A lift's reducer drives a 34-tooth sprocket through an ISO 606 12A chain (19.05 mm pitch, plates 18 mm high), and needs a driving sprocket that turns it at half the reducer's speed. The output shaft is 32 mm in diameter with a 10 × 8 × 32 mm key standing 3 mm out of it; the sprocket's toothed face rests on a spacer, and the shaft ends 35.7 mm beyond that face, where a 56 mm washer and an M12 bolt must clamp the sprocket and not the shaft. The torque reaches 200 N m, in a dusty shed, and 120 are needed a year.

Half speed on a 34-tooth wheel means 17 teeth. Their pitch radius is 51.8 mm, so 200 N m pulls the chain with 3.9 kN.

The hub is 36 mm long, 0.3 mm more than the shaft beyond the spacer, so the end washer bears on the hub. Its 65 mm diameter backs the whole 56 mm washer and clears the chain's plates by 10 mm. The teeth, 11.4 mm wide, stand at the spacer's end.

The key takes 200 / 0.016 = 12.5 kN on about 66 mm² of its side, or 190 MPa. This asks for C45 rather than mild steel. An M8 set screw sits a quarter turn from the keyway.

The blank is turned from bar, the keyway broached and the teeth milled. The teeth are induction hardened, and the bore is ground.

The model, in build123d:

```python
"""Lift sprocket."""

import math
from collections import namedtuple
from build123d import *

X, Y, Z = Vector(1, 0, 0), Vector(0, 1, 0), Vector(0, 0, 1)
PITCH = {4: 0.7, 6: 1, 8: 1.25, 10: 1.5, 12: 1.75, 14: 2, 16: 2, 18: 1, 24: 3}  # coarse threads, but for the fine M18 x 1
DRILL_POINT = 118
LEAD_IN = 1
Key = namedtuple("Key", "width height sunk length")  # DIN 6885 A
KEY_10 = Key(10, 8, 5, 32)
KEY_HEADROOM = 0.3
SET_SCREW = 8
Chain = namedtuple("Chain", "pitch roller inside plate_height plate pin tooth rows row_pitch", defaults=(1, 0))  # ISO 606
CHAIN_12A = Chain(19.05, 11.91, 12.6, 18, 2.4, 6, 11.4)
SHROUD_D = 84  # between the two rows of a duplex sprocket's teeth, where it clears the link plates
ROLLER_PLAY, SEAT_ANGLE, TOOTH_TAPER, TOOTH_TAPER_HEIGHT = 0.4, 66, 1, 4
Sprocket = namedtuple("Sprocket", "chain teeth bore hub length key")
LIFT_SPROCKET = Sprocket(CHAIN_12A, 17, 32, 65, 36, KEY_10)


def pitch_radius(wheel):
    return wheel.chain.pitch / 2 / math.sin(math.pi / wheel.teeth)


def tip_radius(wheel):
    return round(pitch_radius(wheel) + wheel.chain.pitch / 4, 1)


def teeth_width(chain):
    return (chain.rows - 1) * chain.row_pitch + chain.tooth


def at(x, y, z, up=Z, right=None):
    """A place: the piece's own z points along up, and its x along right."""
    return Location(Plane((x, y, z), x_dir=right or (Y if abs(up.X) > 0.9 else X), z_dir=up))


Bore = namedtuple("Bore", "at along d depth thread pointed", defaults=(0, False))  # thread: how deep it is tapped


def is_blind(hole):
    return hole.pointed or 0 < hole.thread < hole.depth


def drilled(holes):
    """Cuts holes into the piece in hand. A blind one ends in the drill's point."""
    for hole in holes:
        mouth = at(*hole.at, Vector(hole.along))
        if is_blind(hole):
            core = (hole.d - PITCH[hole.d]) / 2 if hole.thread else hole.d / 2
            point = hole.depth + core / math.tan(math.radians(DRILL_POINT / 2))
            tapped = [(hole.d / 2, hole.thread), (core, hole.thread)] if hole.thread else []
            cutter = turned([(0, 0), (hole.d / 2, 0), *tapped, (core, hole.depth), (0, point)])
        else:
            cutter = Solid.make_cylinder(hole.d / 2, hole.depth)
        add(mouth * cutter, mode=Mode.SUBTRACT)


def turned(profile):
    """A body of revolution about z, from (radius, z) corners."""
    with BuildPart() as body:
        with BuildSketch(Plane.XZ) as section:
            with BuildLine():
                Polyline(*profile, close=True)
            make_face()
        revolve(section.sketch, Axis.Z)
    return body.part


def hub_screw(wheel):
    """The set screw's hole, a quarter turn from the keyway."""
    wall = (wheel.hub - wheel.bore) / 2 + 2
    return [Bore((0, wheel.hub / 2, wheel.length - SET_SCREW), (0, -1, 0), SET_SCREW, wall, wall)]


def keyway_reach(wheel):
    return wheel.bore / 2 + wheel.key.height - wheel.key.sunk + KEY_HEADROOM


def keyed_hub(wheel):
    """Broaches the keyway and taps for the set screw, in the wheel in hand."""
    Box(keyway_reach(wheel), wheel.key.width, wheel.length, align=(Align.MIN, Align.CENTER, Align.MIN), mode=Mode.SUBTRACT)
    drilled(hub_screw(wheel))


def plain_bore(bore, length):
    """From the far end back to z = 0, with a lead-in at each end."""
    return [(bore / 2 + LEAD_IN / 2, length), (bore / 2, length - LEAD_IN / 2), (bore / 2, LEAD_IN / 2), (bore / 2 + LEAD_IN / 2, 0)]


def hub_outline(wheel, shoulder):
    return [(wheel.hub / 2, shoulder), (wheel.hub / 2, wheel.length - LEAD_IN), (wheel.hub / 2 - LEAD_IN, wheel.length)]


def tooth_gap(wheel):
    """The upper half of the gap on +x, after ISO 606: the seat's centre and end, the flank's centre, and where it meets the tip circle."""
    centre, way = Vector(pitch_radius(wheel), 0), Vector(-1, 0).rotate(Axis.Z, -SEAT_ANGLE)
    flank, tip = 0.12 * wheel.chain.roller * (wheel.teeth + 2), tip_radius(wheel)
    seat_end = centre + way * (wheel.chain.roller / 2 + ROLLER_PLAY)
    pivot = seat_end + way * flank
    swing = math.degrees(math.acos((tip ** 2 + pivot.length ** 2 - flank ** 2) / (2 * tip * pivot.length)))
    return centre, seat_end, pivot, (pivot.normalized() * tip).rotate(Axis.Z, -swing)


def teeth_start(wheel):
    """An idler's teeth stand in its middle."""
    return 0 if wheel.key else (wheel.length - teeth_width(wheel.chain)) / 2


def sprocket_outside(wheel):
    tip, low = tip_radius(wheel), teeth_start(wheel)
    high = low + teeth_width(wheel.chain)
    boss = [(wheel.hub / 2 - LEAD_IN, 0), (wheel.hub / 2, LEAD_IN), (wheel.hub / 2, low)] if low else []
    return [*boss, (tip - TOOTH_TAPER_HEIGHT, low), (tip, low + TOOTH_TAPER), (tip, high - TOOTH_TAPER), (tip - TOOTH_TAPER_HEIGHT, high), *hub_outline(wheel, high)]


def row_groove(wheel):
    """Between the two rows of a duplex sprocket: down one flank, along the shroud and up the other."""
    tip, low, high = tip_radius(wheel), wheel.chain.tooth, wheel.chain.row_pitch
    foot = tip - TOOTH_TAPER_HEIGHT
    return [(foot + 2 * TOOTH_TAPER_HEIGHT, low - 2 * TOOTH_TAPER), (foot, low), (SHROUD_D / 2, low),
            (SHROUD_D / 2, high), (foot, high), (foot + 2 * TOOTH_TAPER_HEIGHT, high + 2 * TOOTH_TAPER)]


wheel = LIFT_SPROCKET

centre, seat_end, pivot, tip = tooth_gap(wheel)
flank, root = (seat_end - pivot).length, centre - Vector((seat_end - centre).length, 0)
with BuildSketch() as gap:
    with BuildLine():
        ThreePointArc((seat_end.X, -seat_end.Y), root, seat_end)
        RadiusArc(seat_end, tip, -flank)
        RadiusArc((seat_end.X, -seat_end.Y), (tip.X, -tip.Y), flank)
        Polyline(tip, tip * 1.05, (tip.X * 1.05, -tip.Y * 1.05), (tip.X, -tip.Y))
    make_face()
with BuildPart() as blank:
    add(turned(sprocket_outside(wheel) + plain_bore(wheel.bore, wheel.length)))
    if wheel.chain.rows > 1:
        add(turned(row_groove(wheel)), mode=Mode.SUBTRACT)
    with BuildSketch():
        with PolarLocations(0, wheel.teeth):
            add(gap.sketch)
    extrude(amount=wheel.length, mode=Mode.SUBTRACT)
    if wheel.key:
        keyed_hub(wheel)

result = blank.part
```
